Weed-spraying nozzles on a robot's bar work close to the soil, and each needs a holder that fixes and shields it. The bar is 20 mm slotted profile; the datum is on its face, at the slot's centreline, with z pointing the way the nozzle sprays and y away from the bar. One M4 screw with a 9 mm washer goes into a slot nut at x = 7. The nozzle stands at x = −6, y = 9: a 9 mm body from z = 0 to its tip at 20, and behind z = 0 a 12 mm collar with a hose elbow. It is glued in. Hoses tug at it, clods may strike it, and water and spray wet it. Four are needed a year.

Clods strike the tip first, so the block surrounds the nozzle along its whole 20 mm and ends flush with it. The walls are at least 3.4 mm thick. Sintered PA12 is tough and bears water, and the stepped shape needs neither supports nor a mould, which four pieces wouldn't repay.

The screw stands beside the nozzle, not behind it, so a key reaches it with the nozzle glued in.

- The screw's pad is 6 mm thick. The nozzle's wall starts at x = 2, which leaves the washer 0.5 mm.
- The bore is 9.1 mm, a close fit with room for glue. Sintering can leave it some 0.3 mm tighter, too small for the nozzle, so a 9.1 mm drill is run through it before gluing. The nozzle's collar rests on the block's end at z = 0.
- Behind that end, a tongue reaches 8 mm further across the bar's face, so the single screw has support on both sides. Beside the collar it is only 2.5 mm thick, because the collar comes within 3 mm of the bar.
- The back is 28 mm wide, which helps against twisting when a hose pulls.

The model, in build123d:

```python
"""Nozzle block."""

from functools import cache
from build123d import *

CLEAR = {3: 3.4, 4: 4.5, 5: 5.5, 6: 6.6, 8: 9.0}
PLAY = 0.1  # what the bore has over the nozzle's diameter
X, Y, Z = Vector(1, 0, 0), Vector(0, 1, 0), Vector(0, 0, 1)
NOZZLE_SCREW = 7
NOZZLE_TIP = 20


def frame(at, z_dir=Z, x_dir=None):
    """A place whose z axis points along z_dir."""
    z_dir = Vector(z_dir)
    return Plane(origin=Vector(at), x_dir=x_dir or (Y if abs(z_dir.X) > 0.5 else X), z_dir=z_dir).location


def slab(xs, ys, zs, mode=Mode.ADD):
    """A block between two x, two y and two z."""
    with Locations(tuple(sum(pair) / 2 for pair in (xs, ys, zs))):
        Box(*(abs(b - a) for a, b in (xs, ys, zs)), mode=mode)


def boss(d, length, points=((0, 0, 0),), way=Z, mode=Mode.ADD):
    """A cylinder from each point along way."""
    with Locations(*[frame(p, way) for p in points]):
        Cylinder(d / 2, length, align=(Align.CENTER, Align.CENTER, Align.MIN), mode=mode)


def drilled(d, depth, points=((0, 0, 0),), way=Z):
    boss(d, depth, points, way, Mode.SUBTRACT)


def outline(points):
    """A face through (x, y) or (x, y, corner radius)."""
    corners = [p[:2] for p in points]
    if sum(a[0] * b[1] - b[0] * a[1] for a, b in zip(corners, corners[1:] + corners[:1])) < 0:
        corners.reverse()
    with BuildSketch() as sketch:
        Polygon(*corners, align=None)
        for x, y, radius in (p for p in points if len(p) == 3):
            fillet(sketch.vertices().sort_by_distance((x, y, 0))[0], radius)
    return sketch.sketch


def prism(points, start, end, along="z", mode=Mode.ADD):
    """An outline in (x, y), (y, z) or (x, z), extruded along the third axis."""
    plane, way = {"z": (Plane.XY.offset(start), Z), "x": (Plane.YZ.offset(start), X), "y": (Plane.XZ.offset(-start), Y)}[along]
    extrude(plane * outline(points), amount=end - start, dir=way, mode=mode)


@cache
def make_nozzle_block():
    """Its back lies on the bar at y = 0; the nozzle stands beside the screw, shielded up to its tip."""
    with BuildPart() as block:
        prism([(-14, 0), (14, 0), (14, 6, 2), (2, 6), (2, 17, 4), (-14, 17, 4)], 0, NOZZLE_TIP)
        slab((-14, 14), (0, 2.5), (-8, 0))
        slab((2, 14), (0, 6), (-8, 0))
        drilled(CLEAR[4], 6, [(NOZZLE_SCREW, 0, 0)], Y)
        drilled(9 + PLAY, NOZZLE_TIP, [(-6, 9, 0)])
    return block.part


result = make_nozzle_block()
```
